Under the cloth of an air-driven glove, one plate per finger must keep the first two bellows holders upright. 150,000 a year.

Take the rear holder's peg as the datum, y toward the finger, z = 0 at the cloth's outer face. The cloth is 1 mm thick, and staking draws the plate 0.3 mm into it. The rear holder has one 3 mm peg at (0, 0). The front holder has two, at (±4, 20). All peg heads end at z = −2.4, are 5.4 mm wide and 0.7 mm high, and must lie flush.

A soft tie also hangs on the front pegs. Its eye is 0.85 mm thick, reaches 3.75 mm behind them and lies below z = −1.55.

At 1 bar the bellows pushes the two holders apart with 14 N, 14 mm above the cloth. Neighbouring plates converge at the rear, so stay within 11 mm of width at the rear peg and 16 mm in front. A lining covers the underside.

The two holders are pushed apart well above the plate, so it is bent more than it is pulled: 14 N × 15 mm is about 0.21 N m. The plate is of stainless steel 17-4 PH, metal injection moulded, for the sake of its lip.

The plate is 1.7 mm thick and 27.5 mm long. It widens from 7.5 mm at its rear end to 15 mm at the pair, which keeps it clear of its neighbours behind. The rear hole is countersunk for its peg head.

In front the underside steps up, and a lip 0.85 mm thick remains. The tie's eye fits under it, and the pair's heads sit in the eye, so those two holes are plain. The lip is the weak spot. Across its two holes 8.8 mm of width remain: 8.8 × 0.85²/6 = 1.06 mm³, or about 200 MPa if the hand gives no support. That is above the tensile strength of glass-filled nylon, PA6-GF30, about 180 MPa dry and 110 MPa moist. A nylon plate would rely on the hand beneath it, and its lip could break when the glove is inflated with no hand in it. The steel yields above 600 MPa, three times the stress in the lip; a plate then weighs about 3.5 g, against 0.6 g in nylon. It still needs a proof test, at 1 bar and off the hand.

Behind the step, the lower edges are rounded to R 0.6 toward the lining.

The model, in FreeCAD:

```python
"""Root plate. Carries the rear and the front holder, since the bellows' whole thrust tips the rear one; the tie laps under its front. Stainless steel 17-4 PH: the lip over the tie is too weak in nylon"""

import math

import FreeCAD as App
import Part
from FreeCAD import Vector

CLOTH = 1
PITCH = 20
PEG = 3
PEG_GAP = 8
PEG_PLAY = 0.1
PEG_HEAD = (5.4, 0.7)
PEG_PAIR, ONE_PEG = [(-PEG_GAP / 2, 0), (PEG_GAP / 2, 0)], [(0, 0)]  # under the front holder; under the rear holder
PLATE_THICK, PLATE_SUNK, PLATE_WIDE, EYE = 1.7, 0.3, 15, 3.75  # staking draws a plate that far into the cloth; it runs on past its pegs by the eye
TIE_THICK = 0.7
TIE_SUNK = 0.15
LAP_PLAY = 0.2


def blank(outline, z, inset=0):
    """A flat outline at height z from its corners (x, y, radius), drawn in by the inset."""
    arcs = []
    for i, (x, y, radius) in enumerate(outline):
        corner = Vector(x, y, z)
        before = Vector(*outline[i - 1][:2], z) - corner
        after = Vector(*outline[(i + 1) % len(outline)][:2], z) - corner
        half = before.getAngle(after) / 2
        before.normalize()
        after.normalize()
        inward = (before + after).normalize()
        centre = corner + inward * (radius / math.sin(half))
        reach = radius / math.tan(half)
        scale = (radius - inset) / radius
        start = centre + (corner + before * reach - centre) * scale
        middle = centre - inward * (radius - inset)
        end = centre + (corner + after * reach - centre) * scale
        arcs.append((start, middle, end))
    edges = []
    for i, (start, middle, end) in enumerate(arcs):
        edges.append(Part.Arc(start, middle, end).toShape())
        edges.append(Part.LineSegment(end, arcs[(i + 1) % len(arcs)][0]).toShape())
    return Part.Wire(edges)


PLATE_TOP, TIE_TOP = PLATE_SUNK - CLOTH, TIE_SUNK - CLOTH
PEG_END, LAP = PLATE_TOP - PLATE_THICK, TIE_TOP - TIE_THICK


def peg_seats(points, y=0):
    """Holes for pegs, countersunk from below for their heads."""
    seats = []
    for px, py in points:
        base = Vector(px, y + py, PEG_END)
        hole = Part.makeCylinder((PEG + PEG_PLAY) / 2, -PEG_END, base)
        head = Part.makeCone(PEG_HEAD[0] / 2, PEG / 2, PEG_HEAD[1], base)
        seats.append(hole.fuse(head))
    return seats


side = [(EYE, -EYE, 3), (PLATE_WIDE / 2, PITCH - 2 * EYE, 10), (PLATE_WIDE / 2, PITCH + EYE, 3)]
outline = [*side, *[(-x, y, radius) for x, y, radius in reversed(side)]]
draft = PLATE_THICK * math.tan(math.radians(3))
plate = Part.makeLoft([blank(outline, PLATE_TOP), blank(outline, PEG_END, draft)], True, True)
plate = plate.makeFillet(0.6, [e for e in plate.Edges if abs(e.CenterOfMass.z - PEG_END) < 0.01])
lap = Part.makeBox(2 * PLATE_WIDE, 2 * (EYE + LAP_PLAY), PLATE_THICK,
                   Vector(-PLATE_WIDE, PITCH - EYE - LAP_PLAY, LAP - PLATE_THICK))
plate = plate.cut(lap)
for seat in peg_seats(ONE_PEG) + peg_seats(PEG_PAIR, PITCH):
    plate = plate.cut(seat)

result = plate
Part.show(result)
```
